When a drum hangs in front of a lifting carriage, the carriage tries to tip forward. Two rollers, one behind the mast and one in front, hold it upright and let it climb. This is the roller, used in both places.

- Mast: steel tube with a flat face 15 mm from the roller's axis. It is 60 mm wide with 6 mm corner radii and 3 mm walls.
- Carriage: side plates 64 mm apart, centred on the mast.
- Axle: a fixed, hardened 16 mm pin through both plates.
- Bearings: two bought needle bearings, 22 mm outside and 16 mm wide, which press into the roller.
- Load: 6.5 kN against the mast, at walking pace or slower, over 310 mm of travel.
- Damp and some grit; greased at assembly.
- Two per truck, 3,000 a year.

The mast's thin face would dent under 6.5 kN at its middle, so the load should reach the tube's side walls. I make the roller 63 mm long: it spans the whole 60 mm mast and has 0.5 mm of play at each side plate.

The bearings go at the two ends, with their centres 23.5 mm from the middle. The mast's side walls are at 28.5 mm, so each lies over a bearing and the roller hardly bends.

The axis distance gives a diameter of 30 mm, which leaves 4 mm of steel round each bearing. The seats are 21.98 mm for a press fit and 16 mm deep, so the bearings end flush. Between them the bore is 19 mm. It clears the pin and leaves a 1.5 mm shoulder for each bearing to seat against.

The material is C45 bar, harder wearing than mild steel, turned and then blackened. A plated or painted coat would roll off the running face.

CAD program (OpenSCAD, mm):

```openscad
// Guide roller.

$fn = 96;

SIDE_GAP = 64;
ROLLER_D = 30;
ROLLER_BORE = 19;
BEARING_W = 16;
BEARING_SEAT = 21.98;
CHAMFER = 0.5;

length = SIDE_GAP - 1;
eps = 0.01;

module roller() {
    hull() {
        cylinder(h = length - 2 * CHAMFER, d = ROLLER_D, center = true);
        cylinder(h = length, d = ROLLER_D - 2 * CHAMFER, center = true);
    }
}

module seat() {
    translate([0, 0, length / 2 - BEARING_W])
        cylinder(h = BEARING_W + eps, d = BEARING_SEAT);
}

difference() {
    roller();

    // through bore, with a bearing seat at each end
    cylinder(h = length + 2 * eps, d = ROLLER_BORE, center = true);
    seat();
    mirror([0, 0, 1]) seat();
}
```
